Grippers are bolted to the end of a robot's arm through this part, and changed often. Datum: the last gear's output face, z toward the tool; mm.

- Gear: eight M3 threads on a 61.4 circle, first at 22.5°; 3 mm dowel at (0, 30.7), 4 proud; centring lid 54 across, 3 proud, with a boss 39 across to z 7.
- Tool, bearing at z 11: four M6 on a 63 circle from 45°; two 6 mm dowels at 0° and 180°.
- A rubber grommet for hoses stands on the boss: collar 21 across, 2.4 thick, to be squeezed to 2; body 17.2 across, to be gripped.
- A 4 mm key for setting zero enters the rim at ±90°, 5 long from the tool face, down to radius 36.
- Two M3 button screws, 4 long, go into the rim at 102° and 282°, at z 5.
- Load: 10 kg centred 165 beyond the tool face, about 32 N m in a hard stop; torque 38 N m.
- Oil mist, wiped down.
- 600 a year.

Frequent tool changes wear threads and dowel holes, so this is steel, C45, nickel plated against rust. It is turned, and the tool's pattern and the gear's are then made in one set-up, so that they agree.

The flange is 80 mm across. The M6 threads and the reamed dowel holes run through its whole 11 mm.

The gear's eight screws each stand 22.5° from the nearest of the tool's holes. Their heads, 3 mm high, lie in counterbores 4 mm deep and stay 1 mm under the tool face, over 7 mm of steel.

Behind, a 54 mm recess sits on the gear's lid, and a 40 mm one clears the boss. A pocket 23 mm across ends at z 9, which squeezes the grommet's collar to 2 mm. The 17 mm bore grips its body.

Two grooves in the rim, 4 wide and 4 deep, take the key. The rim also has two M3 threads.

The part in CadQuery (millimetres):

```python
"""Tool flange."""

import cadquery as cq

PITCH = {3: 0.5}
CLEAR = {3: 3.4}
HEAD_ROOM = {3: 6.5}
LEAD_IN, EDGE_BREAK = 0.5, 0.3
HOME_GROOVE = (4, 4)  # width, depth under the rim
DOWEL_PLAY = 0.1

LID_PROUD = 3  # the output lid is the next link's pilot
LID_FLOAT = 0.1
LID_TOP = 7

LID_D = 54
BOSS_D = 33 + 6
OUTPUT_PCD, OUTPUT_THREAD, OUTPUT_COUNT, OUTPUT_FIRST = 61.4, 3, 8, 22.5

TOOL_D, TOOL_T, TOOL_BORE, TOOL_GROOVE = 80, 11, 17, 5
RIM_THREAD, RIM_LENGTH, RIM_ANGLES, RIM_SCREW_Z = 3, 4, (102, 282), TOOL_T - 6
GROMMET_SEAT = (23, 2)
TOOL_PCD, TOOL_THREAD = 63, 6
FLANGE_SEAT = 7  # under the heads of the output screws


def tool_flange_contour():
    """Points (radius, z) of the turned outline."""
    over, (seat_d, seat) = LID_PROUD + LID_FLOAT, GROMMET_SEAT
    rim, bore, lid, boss = TOOL_D / 2, TOOL_BORE / 2, LID_D / 2, (BOSS_D + 1) / 2
    return [
        (rim - 1.5, 0), (rim, 1.5),
        (rim, TOOL_T - LEAD_IN), (rim - LEAD_IN, TOOL_T),
        (bore + LEAD_IN, TOOL_T), (bore, TOOL_T - LEAD_IN),
        (bore, LID_TOP + seat + EDGE_BREAK), (bore + EDGE_BREAK, LID_TOP + seat),
        (seat_d / 2, LID_TOP + seat), (seat_d / 2, LID_TOP + 0.3),
        (boss, LID_TOP + 0.3), (boss, over),
        (lid, over), (lid, LEAD_IN), (lid + LEAD_IN, 0),
    ]


def tapped_rim(thread, depth):
    """A blind thread from the rim inwards along x, with the drilled hole beneath it."""
    rim, core, deep = TOOL_D / 2, thread - PITCH[thread], depth + 2 * PITCH[thread]
    return (
        cq.Workplane("XY", origin=(0, 0, RIM_SCREW_Z))
        .polyline([
            (rim, 0), (rim, thread / 2), (rim - depth, thread / 2),
            (rim - depth, core / 2), (rim - deep, core / 2), (rim - deep - 0.18 * core, 0),
        ])
        .close()
        .revolve(360, (0, 0, 0), (1, 0, 0))
    )


part = (
    cq.Workplane("XZ")
    .polyline(tool_flange_contour())
    .close()
    .revolve(360, (0, 0, 0), (0, 1, 0))
)

# output screws
part = (
    part.faces(">Z").workplane(origin=(0, 0, 0))
    .polarArray(OUTPUT_PCD / 2, OUTPUT_FIRST, 360, OUTPUT_COUNT)
    .cboreHole(CLEAR[OUTPUT_THREAD], HEAD_ROOM[OUTPUT_THREAD], TOOL_T - FLANGE_SEAT)
)

# tool threads and dowels
part = (
    part.faces(">Z").workplane(origin=(0, 0, 0))
    .polarArray(TOOL_PCD / 2, 45, 360, 4)
    .hole(TOOL_THREAD)
    .faces(">Z").workplane(origin=(0, 0, 0))
    .polarArray(TOOL_PCD / 2, 0, 360, 2)
    .hole(TOOL_THREAD)
)

# dowel between two output screws
part = (
    part.faces(">Z").workplane(origin=(0, 0, 0))
    .pushPoints([(0, OUTPUT_PCD / 2)])
    .hole(OUTPUT_THREAD + DOWEL_PLAY)
)

# round-bottomed home grooves in the rim
groove_width, groove_depth = HOME_GROOVE
part = (
    part.faces(">Z").workplane(origin=(0, 0, 0))
    .polarArray(TOOL_D / 2 + groove_depth, 90, 360, 2)
    .slot2D(4 * groove_depth, groove_width)
    .cutBlind(-TOOL_GROOVE)
)

# rim screws
rim_hole = tapped_rim(RIM_THREAD, RIM_LENGTH + 1)
for angle in RIM_ANGLES:
    part = part.cut(rim_hole.rotate((0, 0, 0), (0, 0, 1), angle))

result = part
```
